- Link from a robot's elbow to its wrist. Datum: elbow axis x = 0, top face z = 0; wrist axis at x = 170.
- Elbow drive above, 1 mm off: spigot Ø25, 2 deep, inside a Ø29.6 clamping collar; four M4 threads on Ø16, the first at 45°, Ø3 dowel at (8.5, 0).
- Encoder disc: 42 × 30 × 1.4, let in 1 mm.
- Fixed Ø4 stop pin at radius 23.7, 4.7 deep, at 195° when straight; stops the link 2° beyond ±140°.
- Wrist actuator below: pilot Ø20, four M3 on Ø32, the first at 0°; its cable enters from above.
- Converter, 36 × 22 × 9: M3 at (107, 0), (135, 0), at most 2 mm proud.
- Covers: M3 at (44, 0), (183, ±18), (-17, 0), (128, ±21.5). Clip: M4 at (93, 15).
- Two Ø4 cables rise through the link near x = 70; the gripper's three Ø1.6 wires go down through it near (77, -10).
- Width limit 56, for folding.
- Load: 50 N, 275 mm from the elbow, plus 3 N m of weight.
- 40 a year.

Bending governs, and most features lie in two flat faces, so the link is an 11 mm plate of 6061, 54 wide with round ends. Elbow seat, encoder recess, stop groove and wrist bore are milled in one set-up, which holds the distance between the axes. Whether they are parallel rests on the plate's two faces, as the collar seats on the top one and the wrist actuator on the lower one: these must be milled parallel.

The spigot's seat is 2.2 deep. Between it and the encoder's recess stays a narrow land for the clamping collar. The stop groove is 4.4 wide, 6 deep and spans 284°: the range plus 2° at each end. It leaves the side toward the wrist solid.

A pocket 42 × 34 sinks the converter to a 3 mm floor, so it stands 1 mm proud. Beside it the cover screws leave 7 mm of rim on each side. At x = 128 the moment is about 9 N m: 9,000 / (2 × 7 × 11² / 6) = 32 MPa, floor not counted.

A window 32 × 28 passes the cables.

The model, in OpenSCAD:

```openscad
// Forearm. Here z = 0 is the underside, so the brief's top face lies at z = 11; x and y are the brief's.

$fn = 180;
eps = 0.01;

FOREARM = 170;
ELBOW_RANGE = [-140, 140];
CLEAR_3 = 3.4;
CLEAR_4 = 4.5;
COUNTERBORE_3 = 6.5;
LEAD_IN = 0.4;  // chamfer at the mouth of a seat
SLIP = 0.02;  // play of a hand fit: added to the diameter of the spigot's seat, taken off the radius of the land inside the encoder disc

STOP = [23.7, 4, 16];  // radius, diameter and length of the stop pin
SPIGOT_D = 25;
SPIGOT_DEPTH = 2.2;
DISC = [30, 42, 1.4];  // bore, outside and thickness
DISC_SINK = 1;
DISC_ROOM = 44;
OUTPUT_CIRCLE = 16;
DOWEL_D = 3;
DOWEL_R = 8.5;
STOP_ANGLE = 195;
STOP_DEPTH = 6;
STOP_PLAY = 0.4;
STOP_MARGIN = 2;
PLATE_T = 11;
FORE_W = 54;
FORE_LID_SCREWS = [[FOREARM + 13, -18], [FOREARM + 13, 18], [44, 0]];
FORE_POCKET = [100, 142];
POCKET_FLOOR = 3;
POCKET_R = 6;
FORE_POCKET_W = 34;
FORE_WINDOW = [54, 86, 28];
TRAY_SCREWS = [[-17, 0], [128, -21.5], [128, 21.5]];
NODE = [36, 22, 9];  // the converter
NODE_X = 121;  // its middle
CLIP_REACH = 8;
SMALL_CLIP = 8;
WRIST_CIRCLE = 32;
WRIST_PILOT = [20, 2];

function ring_of(circle, count, start = 0) =
    [for (k = [0 : count - 1])
        let (t = start + 360 * k / count)
        circle / 2 * [cos(t), sin(t)]];

function about(centre, points) = [for (p = points) centre + p];

function both(size) = [-size / 2, size / 2];

OUTPUT_SCREWS = ring_of(OUTPUT_CIRCLE, 4, 45);
WRIST_SCREWS = ring_of(WRIST_CIRCLE, 4);
NODE_SCREWS = [for (u = both(NODE[0] - 8)) [NODE_X + u, 0]];
FORE_CLIP = [93, 3];
wrist = [FOREARM, 0];

module pad(x, y, z, radius) {
    translate([x[0], y[0], z[0]])
        linear_extrude(z[1] - z[0])
            translate([radius, radius])
                offset(r = radius)
                    square([x[1] - x[0] - 2 * radius, y[1] - y[0] - 2 * radius]);
}

// Holes from the top face down, right through unless a depth is given.
module drill(points, d, depth = PLATE_T + eps) {
    for (p = points)
        translate([p[0], p[1], PLATE_T - depth])
            cylinder(d = d, h = depth + eps);
}

// A bore with a lead-in, going down from z = 0.
module seat(d, depth) {
    translate([0, 0, -depth])
        cylinder(d = d, h = depth + eps);
    translate([0, 0, -LEAD_IN])
        cylinder(r1 = d / 2, r2 = d / 2 + LEAD_IN + eps, h = LEAD_IN + eps);
}

module slot_face(length, width) {
    hull()
        for (x = [0, length])
            translate([x, 0])
                circle(d = width);
}

// A slot with round ends along an arc about the origin.
module slot_arc(radius, start, size, width) {
    end = start + size;
    steps = ceil(size / 2);
    polygon(concat(
        [for (k = [0 : steps])
            let (t = start + size * k / steps)
            (radius + width / 2) * [cos(t), sin(t)]],
        [for (u = [5 : 5 : 175])
            radius * [cos(end), sin(end)] + width / 2 * [cos(end + u), sin(end + u)]],
        [for (k = [0 : steps])
            let (t = end - size * k / steps)
            (radius - width / 2) * [cos(t), sin(t)]],
        [for (u = [5 : 5 : 175])
            radius * [cos(start), sin(start)] - width / 2 * [cos(start + u), sin(start + u)]]
    ));
}

// Where a link takes the carrier of the drive that turns it, that drive's stop pin, and the disc of its encoder.
module output_seat(pin_angle, limits) {
    translate([0, 0, PLATE_T])
        seat(SPIGOT_D + SLIP, SPIGOT_DEPTH);
    drill(OUTPUT_SCREWS, CLEAR_4);
    drill([[DOWEL_R, 0]], DOWEL_D);
    translate([0, 0, PLATE_T - DISC_SINK])
        linear_extrude(DISC_SINK + eps)
            difference() {
                circle(d = DISC_ROOM);
                circle(r = DISC[0] / 2 - SLIP);
            }
    translate([0, 0, PLATE_T - STOP_DEPTH])
        linear_extrude(STOP_DEPTH + eps)
            slot_arc(STOP[0], pin_angle - limits[1] - STOP_MARGIN,
                     limits[1] - limits[0] + 2 * STOP_MARGIN, STOP[1] + STOP_PLAY);
}

difference() {
    linear_extrude(PLATE_T)
        slot_face(FOREARM, FORE_W);

    pad(FORE_POCKET, both(FORE_POCKET_W), [POCKET_FLOOR, PLATE_T + eps], POCKET_R);
    pad([FORE_WINDOW[0], FORE_WINDOW[1]], both(FORE_WINDOW[2]), [-eps, PLATE_T + eps], POCKET_R);

    output_seat(STOP_ANGLE, ELBOW_RANGE);

    translate(wrist)
        mirror([0, 0, 1])
            seat(WRIST_PILOT[0], PLATE_T + eps);
    drill(about(wrist, WRIST_SCREWS), CLEAR_3);
    drill(about(wrist, WRIST_SCREWS), COUNTERBORE_3, 4);

    drill(concat(FORE_LID_SCREWS, TRAY_SCREWS, NODE_SCREWS), 3);
    drill([FORE_CLIP + [0, SMALL_CLIP / 2 + CLIP_REACH]], 4);
}
```
